The top platform of a mobile robot carries an arm, with a scanner below. Datum: midpoint of the drive axle in plan; x rearward, mm.

- Two upright side plates, 6 thick, at y ±140; top edges from x −74. Tabs at x −53 to −41 and 60 to 72; legs up to 44 wide pass at x −18.5 to 25.5. M3 screws at x −65 and 49.
- Arm box: M3 screws at (−56, 0), (−121, ±65), (−186, 0). Arm and load: 10 N at x −247.
- Scanner below, 0.16 kg: M3 screws at (−173, 20), (−133, −20).
- A netbook 249 wide slides through at a slant, filling x 6.7 to 41.2.
- Arm's leads, a bundle under 10, at (−73, 42); other wires rise ahead of the legs, spread over y ±115.
- Stay within x −200 to 125 and y ±165.
- 20 yearly, indoors.

Everything here is a flat outline with openings, so the deck is laser-cut from 6 mm acrylic. The screw holes are drilled, at 3.4 mm.

The openings set the strength. The wire opening, 236 mm wide, leaves a 38 mm strip on each side, and the tab slots take 6.4 mm of each. Arm and scanner lever the deck about x −74 with 1.9 N m. If only the rear screws hold it, they take 15 N, and the strips see 15 N × 98 mm / 379 mm³ = 3.9 MPa. That is low enough for a lasting load on acrylic.

The netbook's slot runs from x 4 to 41.7 and y ±127, which leaves 2.5 mm at each end of the netbook. Slots for tabs and legs have 0.4 mm of play, so the deck drops on from above. The nose is an arc of 164 mm radius that reaches just past the foremost screw, and the large openings have 3 mm corners.

The model, in build123d:

```python
"""Deck."""

from math import cos, radians, sin
from build123d import *

CLEAR_M3 = 3.4
PLATE_T, TAB_PLAY, SIDE_Y = 6, 0.4, 140
DECK_Y, DECK_NOSE_X, DECK_NOSE_R = 156, -28, 164
DECK_TABS = ((-53, -41), (60, 72))
TOWER_X = (-18.5, 25.5)
DECK_SCREW_XS = (-65, 49)
WIRE_OPENING, NETBOOK_SLOT = ((-49, -20), 118), ((4, 41.7), 127)
ARM_LEADS = (-73, 42)
SCANNER_X = -153
SCANNER_HOLES = [(-20, 20), (20, -20)]
BOX_X = -121
BOX_W = 114
BOX_TAB = (13, 14, 8)
SIDES = (-1, 1)
CUT = Mode.SUBTRACT
KEEP = Mode.INTERSECT


def bosses(axis, spots, d, span, mode=Mode.ADD):
    """Cylinders along "x", "y" or "z" over a span; a spot gives the other two coordinates."""
    k = "xyz".index(axis)
    with Locations(*[(*spot[:k], sum(span) / 2, *spot[k:]) for spot in spots]):
        Cylinder(d / 2, abs(span[1] - span[0]), rotation=((0, 90, 0), (90, 0, 0), (0, 0, 0))[k], mode=mode)


def holes(axis, spots, d, span=(-400, 400)):
    bosses(axis, spots, d, span, CUT)


def outline(*corners):
    """A polygon of (x, y) or (x, y, corner radius)."""
    with BuildSketch() as s:
        Polygon(*[c[:2] for c in corners], align=None)
        for x, y, *radius in corners:
            if radius:
                fillet(s.vertices().sort_by_distance((x, y, 0))[0], radius[0])
    return s.sketch


def both_sides(*corners):
    """A polygon that is symmetric about the x axis, from its corners at +y."""
    return outline(*corners, *[(x, -y, *r) for x, y, *r in reversed(corners) if y])


def window(xs, ys, r=0):
    """A rectangle between two x and two y."""
    with BuildSketch() as s:
        with Locations((sum(xs) / 2, sum(ys) / 2)):
            size = abs(xs[1] - xs[0]), abs(ys[1] - ys[0])
            RectangleRounded(*size, r) if r else Rectangle(*size)
    return s.sketch


def circle_of(d, count, start=0, centre=(0, 0)):
    return [(centre[0] + d / 2 * cos(radians(start + 360 * k / count)), centre[1] + d / 2 * sin(radians(start + 360 * k / count))) for k in range(count)]


def about(half, centre=0):
    return centre - half, centre + half


def grown(span, more):
    return min(span) - more, max(span) + more


def mortise(xs, ys):
    return window(grown(xs, TAB_PLAY / 2), grown(ys, TAB_PLAY / 2))


BOX_SCREWS = circle_of(BOX_W + 2 * BOX_TAB[2], 4, 0, (BOX_X, 0))

with BuildPart() as p:
    with BuildSketch() as plan:
        with Locations((DECK_NOSE_X, 0)):
            Circle(DECK_NOSE_R)
        add(window((-300, DECK_NOSE_X), about(DECK_Y)), mode=KEEP)
        add(both_sides((DECK_NOSE_X, DECK_Y), (87, DECK_Y, 45), (118, 86, 40), (96, 22, 80)))
        fillet([v for v in plan.vertices() if v.X < DECK_NOSE_X - 1 and abs(v.Y) > 1], 100)
        for xs, half in (WIRE_OPENING, NETBOOK_SLOT):
            add(window(xs, about(half), 3), mode=CUT)
        for s in SIDES:
            for tab in (*DECK_TABS, TOWER_X):
                add(mortise(tab, about(PLATE_T / 2, s * SIDE_Y)), mode=CUT)
    extrude(amount=PLATE_T)
    holes("z", [(x, s * SIDE_Y) for x in DECK_SCREW_XS for s in SIDES] + BOX_SCREWS + [(SCANNER_X + x, y) for x, y in SCANNER_HOLES], CLEAR_M3)
    holes("z", [ARM_LEADS], 12)

result = p.part
```
